Front panel for a centrifuge's controls, 2,000 a year. Datum: middle of the cover's sloping face; u right, v up, w outward.

It sits in a recess with its floor at w −4, from v −59.7 to 58.2, 280.5 wide at the foot and 275.1 at the top. A window in this floor, 226 x 90 and centred on the datum, leaves room for the circuit board and its fixings. A foam gasket, 1 thick and 4 wide, seals the edge at 30% squeeze. Screws of 2.9 come from behind at (±120, −12) and (±120, 44).

The circuit board's front is at w −6.4, with 2.9 screws at (−99, −32), (−38, −32), (22, −16), (−99, 32), (55, 14) and (100, −13). Key stems end at w 4.6: (−84, −27.5), (−60, −27.5), (−15, −27.5), (38.5, 26), (38.5, −1), (38.5, −27.5). A foil with 0.3 domes covers them and needs 0.2 play.

Displays, glass 49 x 26.5 and 32 x 26.5, stand at (−77, 9) and (−14, 9) behind a flush pane, 111 x 34 x 1, at (−50, 9). Encoder neck: 7 mm at (91, 5). Fingers press with 5 N.

The panel has many bosses and openings and covers live electronics, so it is injection moulded in flame-retardant ABS.

A border 2.3 mm thick lies in the recess. From it rises a hollow field, 3 mm thick in the face and 3.5 mm at the sides. Its face is at w 4.5: the foil's domes then stand 0.2 mm above the key stems. The key holes are 21 mm wide, so that the foil can flex and the keys stay light.

Four screw bosses reach back to w −4 and stand on the recess floor. The border's back is at w −3.3, which leaves 0.7 mm for the 1 mm gasket: 30% squeeze however hard the screws are driven. Six longer bosses reach w −6.4 and hold the board.

A pocket of 111.5 x 34.5, 1 mm deep, takes the pane flush under the foil. The display openings leave 0.3 mm round the glass, and an 8 mm hole passes the encoder's neck.

The model, in CadQuery:

```python
"""Fascia."""

import cadquery as cq

WALL = 3
RECESS, FASCIA_TOP, FASCIA_FOOT, FASCIA_HALF = 4, 58, -59.5, (137.3, 140)
W_FASCIA = -3.3
FIELD_H, FIELD_HALF, FIELD_TOP, FIELD_FOOT = 4.5, 134, 55.5, -51.5
DOME_H = 0.3
KEY_HOLE_D = 21
KEYS = {"speed": (-84, -27.5), "ramp": (-60, -27.5), "time": (-15, -27.5), "start": (38.5, 26), "stop": (38.5, -1), "open": (38.5, -27.5)}
DISPLAYS = [((-77, 9), (47, 24.5)), ((-14, 9), (30, 24.5))]
PANE_AT, PANE, PANE_T = (-50, 9), (111, 34), 1
KNOB_AT = (91, 5)
KEY_H = 11
KEY_GAP = 0.2
W_BOARD = FIELD_H + DOME_H - KEY_GAP - KEY_H
BOARD_BOSSES = [(-99, -32), (-38, -32), (22, -16), (-99, 32), (55, 14), (100, -13)]
FASCIA_BOSSES = [(u, v) for u in (-120, 120) for v in (-12, 44)]


def field_outline(inset=0):
    """The shield that the key foil covers: straight on top, bowed at the sides and below."""
    half, top, foot = FIELD_HALF - inset, FIELD_TOP - inset, FIELD_FOOT + inset
    return (
        cq.Sketch()
        .arc((-half + 16, foot + 8), (0, foot), (half - 16, foot + 8))
        .arc((half - 16, foot + 8), (half - 3.5, 0), (half, top))
        .segment((half, top), (-half, top))
        .arc((-half, top), (-half + 3.5, 0), (-half + 16, foot + 8))
        .assemble()
        .vertices("<Y")
        .fillet(24 - inset)
        .reset()
    )


def field_body(inset, low):
    return (
        cq.Workplane("XY")
        .placeSketch(
            field_outline(inset - 1).moved(cq.Location(cq.Vector(0, 0, low))),
            field_outline(inset).moved(cq.Location(cq.Vector(0, 0, FIELD_H - inset))),
        )
        .loft(ruled=True)
    )


def cones(spots, low, r1, r2, height):
    cone = cq.Solid.makeCone(r1, r2, height)
    return cq.Workplane("XY", origin=(0, 0, low)).pushPoints(spots).eachpoint(lambda loc: cone.moved(loc))


def rounded_pocket(at, wide, high, radius, depth):
    return (
        cq.Workplane("XY")
        .box(wide, high, depth, centered=(True, True, False))
        .edges("|Z")
        .fillet(radius)
        .translate((at[0], at[1], FIELD_H - depth))
    )


top, low = FASCIA_HALF
fascia = (
    cq.Workplane("XY", origin=(0, 0, W_FASCIA))
    .polyline([(-low, FASCIA_FOOT), (low, FASCIA_FOOT), (top, FASCIA_TOP), (-top, FASCIA_TOP)])
    .close()
    .extrude(WALL - RECESS - W_FASCIA, taper=1)
    .union(field_body(0, WALL - RECESS))
    .cut(field_body(WALL, W_FASCIA))
)

for spots, low in ((BOARD_BOSSES, W_BOARD), (FASCIA_BOSSES, -RECESS)):
    fascia = fascia.union(cones(spots, low, 3, 3.2, FIELD_H - 2 - low))
    fascia = fascia.cut(cones(spots, low, 1.2, 1.1, FIELD_H - 1.3 - low))

key_holes = (
    cq.Workplane("XY", origin=(0, 0, FIELD_H))
    .pushPoints(list(KEYS.values()))
    .circle(KEY_HOLE_D / 2)
    .extrude(-WALL - 1)
)
knob_hole = cq.Workplane("XY", origin=(0, 0, FIELD_H)).moveTo(*KNOB_AT).circle(4).extrude(-WALL - 1)
fascia = fascia.cut(key_holes).cut(knob_hole)
for at, (wide, high) in DISPLAYS:
    fascia = fascia.cut(rounded_pocket(at, wide + 2.6, high + 2.6, 0.5, WALL + 1))
fascia = fascia.cut(rounded_pocket(PANE_AT, PANE[0] + 0.5, PANE[1] + 0.5, 2, PANE_T))

result = fascia
```
